This is the turning outer shell of a drone's outrunner motor. It carries the magnets and the propeller. Heights are from the arm's axis, on the rotor's centreline.

- Propeller hub: sits on a flat at 42, held by four M3 screws at (±12.6, ±9).
- Shaft: 12 mm, pressed in from above; its 15 mm head rests on the same flat.
- A 15 mm spacer bears from below at 36.5.
- Magnet ring with its own steel back: 85.96 mm outside, from 12 to 34, bonded in.
- Fixed windings: up to 35.5, within a radius of 41.
- Fixed pod below: 89 mm across, top at 5.

Peak torque is 6.9 N m, lift 147 N, speed 4,000 rpm. The motor works hard in hover, so the bell must also draw cooling air through the windings. Outdoors, in spray mist. 1,600 a year.

The magnets bring their own steel back, so the bell needn't carry flux and can be aluminium 6061-T6. It is turned, which keeps shaft bore, magnet seat and propeller flat true to one another; the windows are then milled and the screw holes tapped.

The skirt is 88.6 mm outside and 86 inside, a wall of 1.3 mm. A 1 mm step at height 34 stops the magnet ring. The shaft's bore is 11.97 mm, for a press fit. The roof is 5.5 mm thick at the centre, which gives the M3 threads their length.

For cooling, six windows open through the skirt from 35 to 39.5, right under the top. Air is flung out there and drawn in through the 2.5 mm gap between skirt and pod. The windows are cut as arcs of 50 mm diameter, which leave six vanes at least 5 mm wide to carry the skirt.

The model, in CadQuery:

```python
"""Rotor bell. Balanced to G2.5 with its magnets and shaft, by putty inside the skirt"""

import cadquery as cq

LEAD_IN = 0.5
PROP_SCREWS = (9, 12.6)
STATOR_Z = (13, 33)
BEARING_BORE = 12
BELL_D, BELL_BORE, BELL_Z, BELL_ROOF, BELL_PAD, BELL_PAD_Z = 88.6, 86, (7.5, 41), 36.5, 40, 42
BELL_VENTS, BELL_VENT_Z, BELL_VENT_D, BELL_VENT_R = 6, (35, 39.5), 50, 55
BELL_OUTSIDE = [(BELL_D / 2, BELL_Z[0]), (BELL_D / 2, BELL_Z[1] - 0.5), (BELL_D / 2 - 0.5, BELL_Z[1]), (BELL_PAD / 2, BELL_PAD_Z)]
BELL_INSIDE = [(BELL_BORE / 2 + 0.3, BELL_Z[0]), (BELL_BORE / 2, BELL_Z[0] + 0.3), (BELL_BORE / 2, STATOR_Z[1] + 1), (BELL_BORE / 2 - 1, STATOR_Z[1] + 1), (BELL_BORE / 2 - 1, BELL_ROOF),
               (BEARING_BORE / 2 - 0.015, BELL_ROOF), (BEARING_BORE / 2 - 0.015, BELL_PAD_Z - LEAD_IN), (BEARING_BORE / 2 - 0.015 + LEAD_IN, BELL_PAD_Z)]


def about_z(outside, inside):
    """Half section of a turned piece; both lists (radius, height) run from the same end."""
    return cq.Workplane("XZ").polyline([*outside, *reversed(inside)]).close()


bell = about_z(BELL_OUTSIDE, BELL_INSIDE).revolve(360, (0, 0), (0, 1))

vents = (
    cq.Workplane("XY", origin=(0, 0, BELL_VENT_Z[0]))
    .polarArray(BELL_VENT_R, 0, 360, BELL_VENTS)
    .circle(BELL_VENT_D / 2)
    .extrude(BELL_VENT_Z[1] - BELL_VENT_Z[0])
)

result = (
    bell.cut(vents)
    .copyWorkplane(cq.Workplane("XY", origin=(0, 0, BELL_PAD_Z)))
    .rect(2 * PROP_SCREWS[1], 2 * PROP_SCREWS[0], forConstruction=True)
    .vertices()
    .hole(3, BELL_PAD_Z - BELL_ROOF)
)
```
